Design the shaft on which a robot finger's joint turns. It carries a worm wheel in its middle and drives a flat arm at each end. Zero is the middle of its length.

The wheel's bronze hub is 6.1 mm long, with a 5 mm bore that has one flat 2.2 mm from the axis. The wheel already stands in its housing when the shaft is pushed through from one side. Bearings sit on both sides of it, and their flanges end up to 6.2 mm from zero. On nine shafts they are bronze bushes of 5.02 mm bore, in which the shaft turns; on five they are ball bearings of 5 mm bore, whose inner rings are bonded to it. The arms are 1.5 mm thick, start at ±6.25 and have a 5 mm hole with two flats 3.5 mm apart. An M2.5 screw must clamp each arm against the shaft, metal on metal.

Worst torque is 1.6 N m, from the wheel to both arms equally. On four, one arm is 1.75 mm thick and unscrewed. Fourteen go into each hand, so 2,100 a year.

The flats decide the material. Each end passes 0.8 N m through two flats only 1.35 mm long. If bond and clamping took nothing, the pressure at the flats' edges would be about 280 MPa. The wheel's single flat passes all 1.6 N m, and without a bond its edge would see about 540 MPa. Tempered 42CrMo4 bears both, so I turn the shaft from it. The wheel's bronze doesn't bear 540 MPa, so the wheel must be bonded on with high-strength retaining compound, which then carries about 8 MPa in shear.

It is 4.98 mm across, which leaves 0.02 mm for retaining compound in the wheel and the ball bearings, and 0.04 mm of play in the bushes, which get none. The end flats are milled 3.48 mm apart, and the shoulders behind them are 12.5 mm apart, which sets the end play over the bearing flanges. The shaft is 15.2 mm long, so each end stops 0.15 mm short of the arm's outer face. The screw head then presses on the arm and not on the shaft.

The wheel's flat begins at the hub's far side and runs out at one end. That lets the shaft slide through a wheel already in place. It is about 0.3 mm deep, so the bearing on that side still has most of the round to run on.

Both ends are tapped M2.5.

CAD program (build123d, mm):

```python
"""Output shaft. About Z; the wheel's flat looks to -X and runs out at the +Z end."""

from build123d import *

OUTPUT_BEARING = (5, 9, 3)  # MF95: bore, outside, width
BEARING_FLANGE = (10.2, 0.6)
SLIP = 0.02  # play of a seat that takes retaining compound, and of the keyed shaft ends
CASE_HALF = 5.5
CHEEK_GAP = CASE_HALF + BEARING_FLANGE[1] - OUTPUT_BEARING[2]  # half the room between the cheeks
EDGE_BREAK = 0.2
SHAFT_D = 5
SHAFT_FLATS = 3.5
SHAFT_KEY = 2.2  # the wheel's flat, from the axis
SHAFT_SHOULDER = 6.25
SHAFT_END = 7.6  # short of the lever's face, so that the screw clamps the lever
SHAFT_THREAD = 2.5


def block(x0, x1, y0, y1, z0, z1):
    return Solid.make_box(abs(x1 - x0), abs(y1 - y0), abs(z1 - z0), Plane((min(x0, x1), min(y0, y1), min(z0, z1))))


with BuildPart() as shaft:
    Cylinder((SHAFT_D - SLIP) / 2, 2 * SHAFT_END)
    chamfer(shaft.edges().filter_by(GeomType.CIRCLE), EDGE_BREAK)
    for s in (1, -1):
        add([block(t * (SHAFT_FLATS - SLIP) / 2, t * SHAFT_D, -SHAFT_D, SHAFT_D, s * SHAFT_SHOULDER, s * SHAFT_END) for t in (1, -1)], mode=Mode.SUBTRACT)
    add(block(SLIP - SHAFT_KEY, -SHAFT_D, -SHAFT_D, SHAFT_D, -CHEEK_GAP, SHAFT_END), mode=Mode.SUBTRACT)
    Cylinder(SHAFT_THREAD / 2, 2 * SHAFT_END, mode=Mode.SUBTRACT)

result = shaft.part
```
